Moving table of an electric slide with 100 mm stroke; customers bolt tooling on top. Heights in mm above the push rod's axis, lengths from the table's front end.

- Rail under the table: 9 wide, 206 long, from 6 to 212, seat at 27.5. Eight M3 screws from below, the first at 13.5, then every 26.5. It must lie straight.
- Two fixed guide blocks, 20 wide and 19.4 at their end caps, reach up to 25.5 and come within 8.5 of the front end.
- Fixed screw heads below reach 21.5.
- Front plate: two M4 screws at ±15.5 across and two 3 mm dowels at ±9, all at 26.8; the dowels stand out 4.
- Tooling face at 33.5, with nothing above it: M4 at 18.5, 68.5, 118.5 and 168.5, ±11.75 across; 4 mm pins at 22 and 72 on the centreline.
- Load: 12 kg, 7 N m in pitch. 0 to 50 °C.

Make 600 a year.

Light, stiff and flat on two sides: 6061-T6 flat bar, 212 x 41 x 10.5, with the underside milled first and the top after it.

A channel 22 wide, with its roof at 26.5, clears the blocks by 1 mm at the sides and above. Its rounded front corners clear the end caps by only 0.1 mm when the blocks come closest. The rail sits 1 mm deeper, in a 9.4 groove, and is pressed to one shoulder, which keeps it straight. The channel starts at 7 mm. The end ahead of it, which only the rail's groove cuts through, holds the dowels, one in a hole and one in a slot.

The rail's M3 threads run through 5 mm into a recess on top, 16 wide and 1 deep, so screw tips there stay under the tooling. The M4 threads are 7 deep and would break into the channel's walls, so each gets an 8 mm relief from below.

Steel rail and aluminium bow together by an estimated 0.06 mm for each 10 K. Flatness therefore holds at 20 °C.

The model, in build123d:

```python
"""Table."""

from build123d import *

WIDTH = 41
EDGE = 0.3  # broken edges
PITCH = {2: 0.4, 2.5: 0.45, 3: 0.5, 4: 0.7, 5: 0.8}
TAP_DRILL = {3: 2.5, 4: 3.3, 5: 4.2}
MOUTH = 0.2  # chamfer of tapped and reamed holes
RUN_OUT = 3  # pitches of drilled hole under a blind thread
PIN_SLIP_D = 3.04
PIN_SLOT_L = 4  # the second dowel of a pair runs in a slot that points at the first
PIN_DRILL, REAMER_ROOM = 2.8, 0.7  # the drilled hole goes this far past the reamer
TOOL_PIN_D = 4  # locating holes for the user's tooling
PLATE_SCREW_Y, PLATE_SCREW_Z = 15.5, 26.8
DOWEL_Y = 9
PLATE_SCREWS = [(y, PLATE_SCREW_Z) for y in (-PLATE_SCREW_Y, PLATE_SCREW_Y)]
DOWELS = [(y, PLATE_SCREW_Z) for y in (-DOWEL_Y, DOWEL_Y)]
TABLE_L = 212
TABLE_TOP, TABLE_BOTTOM = 33.5, 23
TABLE_BEVEL = 2.5
RECESS_W, RECESS_DEPTH = 16, 1
TABLE_HOLE_X, TABLE_HOLE_PITCH, TABLE_HOLE_Y, TABLE_HOLE_ROWS = 18.5, 50, 11.75, 4
TABLE_PIN_X, TABLE_PIN_DEPTH = 22, 3
RAIL_HOLE_X, RAIL_PITCH, RAIL_HOLE_COUNT = 13.5, 26.5, 8
CHANNEL_X, CHANNEL_W, CHANNEL_ROOF, CHANNEL_R = 7, 22, 26.5, 4.5  # room for the blocks
TAP_RELIEF_D = 8  # in the channel's walls, under each tooling thread
RAIL_SEAT = 27.5
GROOVE_PLAY = 0.4  # the rail bears on the groove's shoulder at -Y, and the other one stands clear
END_THREAD_DEPTH = 9.5
END_DOWEL_DEPTH = 5
TABLE_HOLES = [(TABLE_HOLE_X + k * TABLE_HOLE_PITCH, y) for k in range(TABLE_HOLE_ROWS) for y in (-TABLE_HOLE_Y, TABLE_HOLE_Y)]
TABLE_PINS = [(TABLE_PIN_X + k * TABLE_HOLE_PITCH, 0) for k in range(2)]
RAIL_HOLES = [(RAIL_HOLE_X + k * RAIL_PITCH, 0) for k in range(RAIL_HOLE_COUNT)]
RAIL_W = 9


def front_face(x=0.0):
    """A face that looks to the front plate."""
    return Plane((x, 0, 0), x_dir=(0, -1, 0), z_dir=(-1, 0, 0))


def rear_face(x=0.0):
    """A face that looks to the rear, away from the front plate."""
    return Plane.YZ.offset(x)


def drilled_depth(size, depth):
    return depth + RUN_OUT * PITCH[size]


def chamfered_hole(d, depth, mouth=MOUTH):
    CounterSinkHole(d / 2, d / 2 + mouth, depth, 90)


def tapped_hole(size, depth, blind=True):
    chamfered_hole(size, depth)
    if blind:
        Hole(TAP_DRILL[size] / 2, drilled_depth(size, depth))


def dowel_hole(d, depth):
    chamfered_hole(d, depth, EDGE)
    Hole(PIN_DRILL / 2, depth + REAMER_ROOM)


def table_section():
    with BuildSketch() as section:
        with Locations((0, TABLE_BOTTOM)):
            Rectangle(WIDTH, TABLE_TOP - TABLE_BOTTOM, align=(Align.CENTER, Align.MIN))
        chamfer(section.vertices().group_by(Axis.Y)[-1], TABLE_BEVEL)
        chamfer(section.vertices().group_by(Axis.Y)[0], EDGE)
        with Locations((0, TABLE_TOP)):
            Trapezoid(RECESS_W, RECESS_DEPTH, 45, rotation=180, align=(Align.CENTER, Align.MIN), mode=Mode.SUBTRACT)
    return section.sketch


floor = TABLE_TOP - RECESS_DEPTH
with BuildPart() as table:
    extrude(rear_face() * table_section(), TABLE_L)
    chamfer(table.faces().sort_by(Axis.X)[0].edges(), EDGE)
    with BuildSketch(Plane.XY.offset(CHANNEL_ROOF)), Locations((TABLE_L, 0)):
        RectangleRounded(2 * (TABLE_L - CHANNEL_X), CHANNEL_W, CHANNEL_R)
    extrude(amount=-TABLE_TOP, mode=Mode.SUBTRACT)
    with Locations(Plane.XY.offset(CHANNEL_ROOF)), Locations(*TABLE_HOLES):
        Cylinder(TAP_RELIEF_D / 2, TABLE_TOP, align=(Align.CENTER, Align.CENTER, Align.MAX), mode=Mode.SUBTRACT)
    with BuildSketch(Plane.XY.offset(RAIL_SEAT)), Locations((0, -RAIL_W / 2)):
        Rectangle(3 * TABLE_L, RAIL_W + GROOVE_PLAY, align=(Align.CENTER, Align.MIN))
    extrude(amount=-TABLE_TOP, mode=Mode.SUBTRACT)
    with Locations(Plane.XY.offset(TABLE_TOP)), Locations(*TABLE_HOLES):
        tapped_hole(4, TABLE_TOP - CHANNEL_ROOF, blind=False)
    with Locations(Plane.XY.offset(floor)):
        with Locations(*RAIL_HOLES):
            chamfered_hole(3, floor - RAIL_SEAT, 2 * MOUTH)
        with Locations(*TABLE_PINS):
            chamfered_hole(TOOL_PIN_D, TABLE_PIN_DEPTH)
    with Locations(front_face()):
        with Locations(*PLATE_SCREWS):
            tapped_hole(4, END_THREAD_DEPTH)
        with Locations(DOWELS[1]):
            dowel_hole(PIN_SLIP_D, END_DOWEL_DEPTH)
    with BuildSketch(front_face()), Locations(DOWELS[0]):
        SlotOverall(PIN_SLOT_L, PIN_SLIP_D)
    extrude(amount=-END_DOWEL_DEPTH, mode=Mode.SUBTRACT)
    chamfer(table.edges(Select.LAST).group_by(Axis.X)[0], EDGE)

result = table.part
```
